Please design the bracket through which a ball screw moves the top plate of a wafer stage. All sizes are from the screw's axis.

The nut has a 14 mm body and a 4 mm flange, 27 mm across with flats 18 mm apart at top and bottom, with four M3 holes on a 21 mm circle, 30° from horizontal. The top plate's rear edge is 21 mm in front. A pocket in its underside, 24.1 mm wide, runs on to 53.5 mm, where its corners have a 3.5 mm radius, with its ceiling 5.5 mm below the axis. Two M3 screws come down through it, 47.5 mm in front and 18 mm apart. Another plate lies 12 mm below the axis.

Travel is ±78 mm between two bearing blocks 180 mm apart. They are the hard stops and reach 20 mm in front. Two limit-switch rollers, 2.6 mm wide and 9.1 mm below the axis, need a cam face 13 mm behind.

The motor stalls at 340 N. Clean room, 100 a year.

One milled piece of 6061-T6 holds the nut, meets the stops and works the switches. The stops are 180 mm apart and the travel is 156 mm, so the tab is 24 mm wide. It also fits the plate's pocket with 0.1 mm of play, and the pocket takes the thrust.

The boss round the nut is only 10 mm long. With the flange and screw heads it still ends inside the tab's width, so the tab always meets the blocks first, at 340 / (5.5 × 5) = 12 MPa.

The boss is 21 mm high, which clears the plate below by 1.5 mm and covers the full width of the rollers. Its rear corners have a 2 mm radius, so the rollers ride up smoothly.

The tab is 5 mm thick. At the plate's edge it bends with 340 × 21 / (5 × 24² / 6) = 15 MPa. The thrust also twists it, since the screw runs 8 mm above the tab's middle.

The part in build123d (millimetres):

```python
"""X nut bracket."""

import math
from build123d import *

def grid(xs, ys):
    return [(x, y) for x in xs for y in ys]


def both(size, middle=0):
    return (middle - size, middle + size)


NUT_D = 14
NUT_SCREWS = grid(both(10.5 * math.cos(math.radians(30))), both(10.5 * math.sin(math.radians(30))))
BOSS_L, BOSS_H, CAM_Y, CAM_R, TAB_L, TAB_T, TAB_Y = 10, 21, 13, 2, 24, 5, (-53, -14.5)  # the nut bracket's boss
BRACKET = [(-TAB_L / 2, TAB_Y[0], 3), (TAB_L / 2, TAB_Y[0], 3), (TAB_L / 2, TAB_Y[1], 0), (BOSS_L / 2, TAB_Y[1], 2.1),
           (BOSS_L / 2, CAM_Y, CAM_R), (-BOSS_L / 2, CAM_Y, CAM_R), (-BOSS_L / 2, TAB_Y[1], 2.1), (-TAB_L / 2, TAB_Y[1], 0)]
TAB_SCREWS = grid(both(9), [-47.5])
BOSS = [(-BOSS_L / 2, -16, 1), (BOSS_L / 2, -16, 1), *BRACKET[4:6]]


def facing(way, level, points):
    """Places on the face that looks along way ("+x" to "-z"); the points give the other two axes."""
    k, sign = "xyz".index(way[1]), int(way[0] + "1")
    return [Plane((*p[:k], level, *p[k:2]), z_dir=[sign * (n == k) for n in range(3)]).location for p in points]


def rounded(corners):
    """A face from its corners: x, y, radius."""
    with BuildSketch() as face:
        Polygon(*[c[:2] for c in corners], align=None)
        for x, y, radius in corners:
            if radius:
                fillet(face.vertices().sort_by_distance((x, y, 0))[0], radius)
    return face.sketch


def nut_bracket():
    """The boss takes the ball nut and works the limit switches; the tab meets the hard stops."""
    with BuildPart() as bracket:
        for outline, height in ((BRACKET, TAB_T), (BOSS, BOSS_H)):
            with BuildSketch(Plane.XY.offset(-BOSS_H / 2)):
                add(rounded(outline))
            extrude(amount=height)
        with Locations(facing("+x", 0, [(0, 0)])):
            Hole((NUT_D + 0.5) / 2)
        with Locations(facing("+x", 0, NUT_SCREWS)):
            Hole(3 / 2)
    return bracket.part


with BuildPart() as bracket:
    add(nut_bracket())
    with Locations(TAB_SCREWS):
        Hole(3 / 2)

result = bracket.part
```
